This panel closes the upper left side of a mower's electrics box, and a cooling fan and the battery isolator mount on it. The machine works in rain and dust; 300 panels a year.

Positions are x rearward from the box's front wall and z up from the top edge of the side plate below.

- It joins that plate along z 0, and a post whose rear face is at x 0.
- The lid's side profile runs level at z 130 to x 137, falls at 45° to z 58.5 at x 208.5, then drops straight down. The side plate below ends at x 205.
- Lid screws, M5: (20, 118), (90, 118), (193, 17).
- Fan: 80 mm, centre (49, 57), M4 screws on a 71.5 mm square. It blows inward, and fingers must stay out. A 3 mm foam filter lies between it and the panel, and its blades start 13 mm behind the panel.
- Isolator: centre (127, 85), a 24 mm boss behind its flange, M5 screws 20 mm either side along x.

Everything here lies in one plane, so a flat laser-cut blank of 1.5 mm DC01 does the job without a fold. Its outline follows the lid's profile, but ends at x 205 like the side plate, 3.5 mm inside the lid's rear. At the front it runs 10 mm past the wall, to lap the post for welding.

The fan guard is cut into the panel itself: sixteen radial slots that widen from 3.4 to 6 mm. The taper keeps metal between the slots near the centre and opens them where the fan moves most air. They give about 1,900 mm² of opening. Outer ends of 9.2 mm would give about 2,700 mm² but wouldn't keep fingers out: 9.2 mm stops a 12 mm test finger, yet a slim fingertip can enter, and ISO 13857 asks for 80 mm between a slot of 8 to 10 mm and moving parts, where the blades are 13 mm behind. For a slot of 6 mm, 10 mm is enough.

The isolator's boss passes a 28 mm hole with 2 mm to spare all round, and its flange covers the gap. Screw holes are plain clearance sizes, 5.5 mm for M5 and 4.5 mm for M4, because the threads are in the lid, fan and isolator.

CAD program (build123d, mm):

```python
"""Left cheek. The box's front wall (x 0 in the brief) is at x 335 here, and the side plate's top edge (z 0) at z 355."""

import math
from build123d import *

CLEAR = {3: 3.4, 4: 4.5, 5: 5.5, 6: 6.6, 8: 9, 10: 11, 12: 13.5}  # clearance holes
TUBE = 40
POST_X = 315
BOX_X = (POST_X + TUBE / 2, 540)
BOX_WAIST = 355
BOX_TOP = 485
BOX_T = 1.5
LID_BEVEL = 68
LID_SCREWS = [(355, 473), (425, 473), (528, 372)]
FAN = (384, 412)
FAN_BOLTS = 71.5
ISOLATOR = (462, 440)
ISOLATOR_BOLTS = 40
CUT = Mode.SUBTRACT
Y = Vector(0, 1, 0)


def sin(a):
    return math.sin(math.radians(a))


def cos(a):
    return math.cos(math.radians(a))


def square(side):
    return [(a * side / 2, b * side / 2) for a in (-1, 1) for b in (-1, 1)]


def outline(corners):
    """A sketch through corners (u, v) or (u, v, radius)."""
    area = sum(a[0] * b[1] - a[1] * b[0] for a, b in zip(corners, [*corners[1:], corners[0]]))
    with BuildSketch() as sketch:
        Polygon(*[c[:2] for c in (corners if area > 0 else corners[::-1])], align=None)
        for corner in corners:
            if len(corner) > 2:
                fillet(sketch.vertices().sort_by_distance((*corner[:2], 0))[0], corner[2])
    return sketch.sketch


def discs(d, spots=((0, 0),)):
    with BuildSketch() as sketch:
        with Locations(*spots):
            Circle(d / 2)
    return sketch.sketch


def tangents(circles):
    """The outward direction, in degrees, of each straight run round circles (u, v, r) that are listed anticlockwise."""
    pairs = zip(circles, [*circles[1:], circles[0]])
    return [math.degrees(math.atan2(b[1] - a[1], b[0] - a[0]) - math.acos((a[2] - b[2]) / math.dist(a[:2], b[:2]))) for a, b in pairs]


def wrap(circles, grow=0):
    """The sketch that a band encloses round these circles."""
    ways = tangents(circles)
    on = lambda c, a: (c[0] + (c[2] + grow) * cos(a), c[1] + (c[2] + grow) * sin(a))
    with BuildSketch() as sketch:
        with BuildLine():
            for k, c in enumerate(circles):
                ThreePointArc(on(c, ways[k - 1]), on(c, ways[k - 1] + (ways[k] - ways[k - 1]) % 360 / 2), on(c, ways[k]))
                Line(on(c, ways[k]), on(circles[(k + 1) % len(circles)], ways[k]))
        make_face()
    return sketch.sketch


def pad(sketch, axis, start, end, mode=Mode.ADD):
    """Extrudes a sketch along "x" (drawn in y, z), "y" (drawn in x, z), "z" or a plane's normal."""
    plane = axis if isinstance(axis, Plane) else {"x": Plane.YZ, "y": Plane.XZ, "z": Plane.XY}[axis]
    way = Y if isinstance(axis, str) and axis == "y" else plane.z_dir
    extrude(sketch.moved(Pos(way * start) * plane.location), amount=end - start, dir=way, mode=mode)


def holes(d, spots, axis="z", start=-700, end=700):
    pad(discs(d, spots), axis, start, end, CUT)


def box_cheek():
    front, rear = BOX_X
    pad(outline([(front - 10, BOX_WAIST), (front - 10, BOX_TOP), (rear - LID_BEVEL, BOX_TOP), (rear, BOX_TOP - LID_BEVEL), (rear, BOX_WAIST)]), "y", -BOX_T / 2, BOX_T / 2)
    holes(CLEAR[5], LID_SCREWS, "y")
    holes(CLEAR[4], [(FAN[0] + x, FAN[1] + z) for x, z in square(FAN_BOLTS)], "y")
    with BuildSketch() as grille:
        with Locations(FAN), PolarLocations(0, 16):
            add(wrap([(13, 0, 1.7), (34, 0, 3)]))  # 6 mm wide at most, to keep fingers from the blades
    pad(grille.sketch, "y", -BOX_T, BOX_T, CUT)


with BuildPart() as cheek:
    box_cheek()
    holes(28, [ISOLATOR], "y")
    holes(CLEAR[5], [(ISOLATOR[0] + s * ISOLATOR_BOLTS / 2, ISOLATOR[1]) for s in (-1, 1)], "y")

result = cheek.part
```
